A welding robot's junction box stands on its steel floor plate, and we need the left side wall, 400 a year. The box's bent shell (front, top and back) is 3 mm sheet, 214 mm long and 217.5 high outside, with its rear top corner bevelled by 25 mm; the wall closes its open edge. A 3 mm floor is welded in between the side walls, with its underside 7 mm above the plate. Measure from the box's front bottom corner, on the plate. A square hood sits on the outside, centred 110.5 mm back and 115 up and turned 25 degrees so that its top edge falls toward the front. It is held by four M5 posts on a 172 mm circle. Under it, a 122 x 108 circuit board stands on four M3 posts at ±56 and ±34 mm in the hood's own axes, and its cables must pass into the box. The wall also holds the box down on the plate, whose edge lies 27 mm outside it at the back and 31 mm at the front. Expect dust and spatter.

The wall has to close the shell, carry the hood and board, and hold the box down. One piece of 3 mm DC01 does all three: laser-cut, with a 25 mm foot bent outward at the bottom, which stays at least 2 mm inside the plate's edge. The foot has three 7 mm holes for M6 screws, 16 mm out from the wall, where a short key reaches them while the hood is off.

The outline follows the shell's outside, so the wall covers the shell's edge and the weld runs along the outside corner. Only in the lowest 6 mm does the foot's bend curve away from that edge; the box's floor, welded in just above the bend, keeps the dust out there. A 96 mm square window with 10 mm corners lets the cables through. It leaves 6.5 mm of steel beside the board's holes. Those are tapped M3 in the sheet, one diameter of thread, which is enough for a light board. The hood's posts carry more, so they get 5.5 mm clearance holes and nuts inside.

The part in build123d (millimetres):

```python
"""Box side left. x runs to the front and z up; the box's front bottom corner, on the plate, is at x = -369.5, z = 20, and the wall's outer face at y = 85."""

import math
from collections import namedtuple
from build123d import *

Holes = namedtuple("Holes", "at spots d depth kind sink pitch", defaults=("drill", None, None))
Notch = namedtuple("Notch", "at depth length", defaults=(2, 4))
PITCH = {3: 0.5, 4: 0.7, 5: 0.8, 6: 1, 8: 1.25, 10: 1.5, 12: 1.75, 16: 2}
TAP_DRILL = {3: 2.5, 4: 3.3, 5: 4.2, 6: 5, 8: 6.8, 10: 8.5, 12: 10.2, 16: 14}
DRILL_POINT = 140
X, Y, Z = Vector(1, 0, 0), Vector(0, 1, 0), Vector(0, 0, 1)


def polar(radius, angle, centre=(0, 0)):
    return centre[0] + radius * math.cos(math.radians(angle)), centre[1] + radius * math.sin(math.radians(angle))


def ring(diameter, count, first=0):
    return [polar(diameter / 2, first + 360 * k / count) for k in range(count)]


def oblong(u0, v0, u1, v1, radius=0):
    return [(u0, v0, radius), (u1, v0, radius), (u1, v1, radius), (u0, v1, radius)]


def facing(way, x=0, y=0, z=0, along=None):
    return Plane((x, y, z), x_dir=along or (Y if abs(way.X) > 0.9 else X), z_dir=way)


def side(y):
    """The side view (x, z) at y."""
    return facing(-Y, y=y)


PLATE_THICK = 20
BOX_SHEET, BOX_RADIUS, BOX_HALF = 3, 3, 85
BOX_FRONT, BOX_REAR, BOX_TOP = -371, -582, 236
BOX_LINE = [(BOX_FRONT, PLATE_THICK), (BOX_FRONT, BOX_TOP), (BOX_REAR + 24, BOX_TOP), (BOX_REAR, BOX_TOP - 24), (BOX_REAR, PLATE_THICK)]
BOX_FOOT, BOX_FOOT_BOLTS, BOX_BOLT_Y = 25, (-390, -470, -560), 101
HOOD_AT = (-480, 135)
HOOD_TILT = -25
HOOD_BOLTS, BOARD_BOLTS = ring(172, 4, 45), [(u, v) for u in (-56, 56) for v in (-34, 34)]
BOX_WINDOW = oblong(-48, -48, 48, 48, 10)


def spans(outline, chamfered=False):
    """Each corner of a closed outline as (entry, exit, arc centre or None, turns left)."""
    out = []
    for before, (u, v, *size), after in zip([outline[-1], *outline[:-1]], outline, [*outline[1:], outline[0]]):
        here = Vector(u, v)
        a, b = (Vector(*before[:2]) - here).normalized(), (Vector(*after[:2]) - here).normalized()
        half, left, size = math.radians(a.get_angle(b)) / 2, a.cross(b).Z < 0, size[0] if size else 0
        if not size or chamfered and size > 0:
            out.append((here + a * size, here + b * size, None, left))
        else:
            back = abs(size) / math.tan(half)
            out.append((here + a * back, here + b * back, here + (a + b).normalized() * (abs(size) / math.sin(half)), left))
    return out


def drawn(shape, at=Plane.XY, chamfered=False):
    """The sketch of a diameter or an outline."""
    with BuildSketch(at) as sketch:
        if isinstance(shape, list):
            corners = spans(shape, chamfered)
            with BuildLine():
                for (a, b, centre, _), following in zip(corners, [*corners[1:], corners[0]]):
                    if centre is not None:
                        ThreePointArc(a, centre + ((a + b) / 2 - centre).normalized() * (a - centre).length, b)
                    elif (b - a).length > 1e-6:
                        Line(a, b)
                    if (following[0] - b).length > 1e-6:
                        Line(b, following[0])
            make_face()
        else:
            Circle(shape / 2)
    return sketch.sketch


def prism(shape, at, height, mode=Mode.ADD):
    return extrude(drawn(shape, at), height, dir=at.z_dir, mode=mode)


def turned(profile, at=Plane.XY, mode=Mode.ADD, cast=False):
    """Revolves a profile about the plane's normal. On cast profiles, and where it is negative, the third size is a radius."""
    return revolve(drawn(profile, Plane(at.origin, x_dir=at.x_dir, z_dir=-at.y_dir), not cast), Axis(at.origin, at.z_dir), mode=mode)


def hole_profile(h):
    r = h.d / 2
    mouth = [(0, 0), (h.sink[0] / 2, 0), (h.sink[0] / 2, -h.sink[1]), (r, -h.sink[1])] if h.sink else [(0, 0), (r, 0)]
    if h.kind == "drill":
        return [*mouth, (r, -h.depth), (0, -h.depth)]
    core, deep = pilot_hole(h)
    return [*mouth, (r, -h.depth), (core / 2, -h.depth), (core / 2, -deep), (0, -deep - drill_tip(core))]


def pilot_hole(h):
    """Diameter and depth of the drill that goes before a tap or reamer."""
    return (h.d - h.pitch if h.pitch else TAP_DRILL[h.d], h.depth + 2 * PITCH[h.d]) if h.kind == "tap" else (h.d - 0.2, h.depth + 1)


def drill_tip(d):
    return d / 2 / math.tan(math.radians(DRILL_POINT / 2))


def notch_room(n):
    with BuildPart() as part:
        prism([(-n.depth, 0), (0, -n.depth), (n.depth, 0)], facing(X, -n.length / 2), n.length)
        for hand in (1, -1):
            turned([(0, -n.depth), (n.depth, 0), (0, 0)], facing(Z, hand * n.length / 2, along=X * -hand))
    return part.part


def machine(features):
    """Mills and then drills the piece that is being built."""
    cuts, holes = [], []
    for f in features:
        if isinstance(f, Holes):
            tool = turned(hole_profile(f), mode=Mode.PRIVATE)
            holes += [f.at.location * Pos(*spot) * tool for spot in f.spots]
        elif isinstance(f, Notch):
            holes.append(f.at.location * notch_room(f))
        elif f.lead:
            r = f.shape / 2
            cuts.append(turned([(0, 0), (r, 0), (r, f.lead - f.chamfer), (r + f.chamfer, f.lead), (0, f.lead)], f.at, Mode.PRIVATE))
        else:
            cuts.append(prism(f.shape, f.at, f.high, Mode.PRIVATE))
    for tools in (cuts, holes):
        if tools:
            add(tools, mode=Mode.SUBTRACT)


PLATE_TOP = facing(Z, z=PLATE_THICK)


def bent(line, thick, radius):
    """The outline of a strip that is bent along a line."""
    points, sides = [Vector(p) for p in line], ([], [])
    ways = [(b - a).normalized() for a, b in zip(points, points[1:])]
    for p, a, b in zip(points, [ways[0], *ways], [*ways, ways[-1]]):
        across, turn = Z.cross(a + b) / (1 + a.dot(b)) * (thick / 2), a.cross(b).Z
        for edge, hand in zip(sides, (1, -1)):
            q = p + across * hand
            edge.append((q.X, q.Y, (radius if turn * hand > 0 else radius + thick) if abs(turn) > 1e-6 else 0))
    return sides[1] + sides[0][::-1]


def pierce(at, spots, d, depth):
    machine([Holes(at, spots, d, depth)])


def hood_plane(way):
    """On the outside of the box's wall that faces that way."""
    u, v = polar(1, HOOD_TILT)
    return facing(way, HOOD_AT[0], way.Y * BOX_HALF, HOOD_AT[1], along=Vector(u, 0, v))


def box_wall():
    """The side wall's outline above its foot."""
    low = PLATE_THICK + BOX_SHEET + BOX_RADIUS
    return [(u, max(v, low), r) for u, v, r in bent(BOX_LINE, BOX_SHEET, BOX_RADIUS)[:len(BOX_LINE)]]


way = Y

wall, half = box_wall(), BOX_SHEET / 2
foot = [(way.Y * (BOX_HALF + BOX_FOOT), PLATE_THICK + half), (way.Y * (BOX_HALF - half), PLATE_THICK + half), (way.Y * (BOX_HALF - half), wall[0][1] + 1)]
with BuildPart() as part:
    prism(wall, side(way.Y * (BOX_HALF - half) + half), BOX_SHEET)
    prism(bent(foot, BOX_SHEET, BOX_RADIUS), facing(X, wall[-1][0]), wall[0][0] - wall[-1][0])
    pierce(PLATE_TOP.offset(BOX_SHEET), [(x, way.Y * BOX_BOLT_Y) for x in BOX_FOOT_BOLTS], 7, BOX_SHEET)
    prism(BOX_WINDOW, hood_plane(way), -BOX_SHEET, Mode.SUBTRACT)
    pierce(hood_plane(way), HOOD_BOLTS, 5.5, BOX_SHEET)
    if way.Y > 0:
        pierce(hood_plane(way), BOARD_BOLTS, 3, BOX_SHEET)

result = part.part
```
